The coupling pin of a tow tractor stands at the foot of the cab's rear wall, and the hand that lifts it needs a recess in that wall which keeps weather out of the cab. The pin's axis lies 2 mm behind the wall's inner face. It has a collar 44 across and a lifting ring 54 wide, whose top travels from 117 to 300 above the deck. A cross tube closes the top at 300 and reaches 80 ahead of the wall's inner face. The deck below has an opening 140 wide that reaches 63 ahead of that face. Equipment in the cab begins at 93. Only a gloved hand loads the part. 100 a year.

I fold one strip of 3 mm S235 into a U, 300 mm high, which fits between deck and cross tube and is welded to the wall and the tube. Two bends of 4 mm inside radius make it, with no seam in the corners for water to find.

Inside it is 154 mm wide, which leaves 50 mm on each side of the lifting ring for gloved fingers. The back lies 67 mm ahead of the wall's inner face, so there are 47 mm behind the pin's collar. Outside it ends at 70, well short of the equipment at 93.

The U stands just outside the deck's opening on all three sides. Rain that blows in falls through that opening to the road, so the niche needs no floor or drain. A rim of deck 4 mm wide at the back and 7 mm at the sides stays wet inside the U, whose lower edge is not welded, as the cab lifts off. That edge is bedded on butyl tape with the rest of the cab, so that no water creeps under it. Nothing but a hand touches it, and the sheet is chosen for welding, not for load.

CAD program (CadQuery, mm):

```python
"""Pin niche.

X runs forward from the rear axle, Y left from the tractor's middle and Z up from the floor.
The rear wall's inner face lies at x = -368 (CAB_REAR), and the deck's top at z = 440 (DECK_Z).
"""

import cadquery as cq

SHEET = 3
BEND_R = 4  # inside, on the brake
DECK_Z = 440
CAB_REAR = -368
NICHE_Y = 80
NICHE_X = -298
NICHE_Z = 740


def block(depth, width, radius):
    """A block from the rear wall forward, with its front upright edges rounded."""
    return (
        cq.Workplane("XY", origin=(CAB_REAR, 0, DECK_Z))
        .box(depth, width, NICHE_Z - DECK_Z, centered=(False, True, False))
        .edges("|Z and >X")
        .fillet(radius)
    )


depth = NICHE_X - CAB_REAR
niche = block(depth, 2 * NICHE_Y, BEND_R + SHEET).cut(
    block(depth - SHEET, 2 * (NICHE_Y - SHEET), BEND_R)
)

result = niche
```
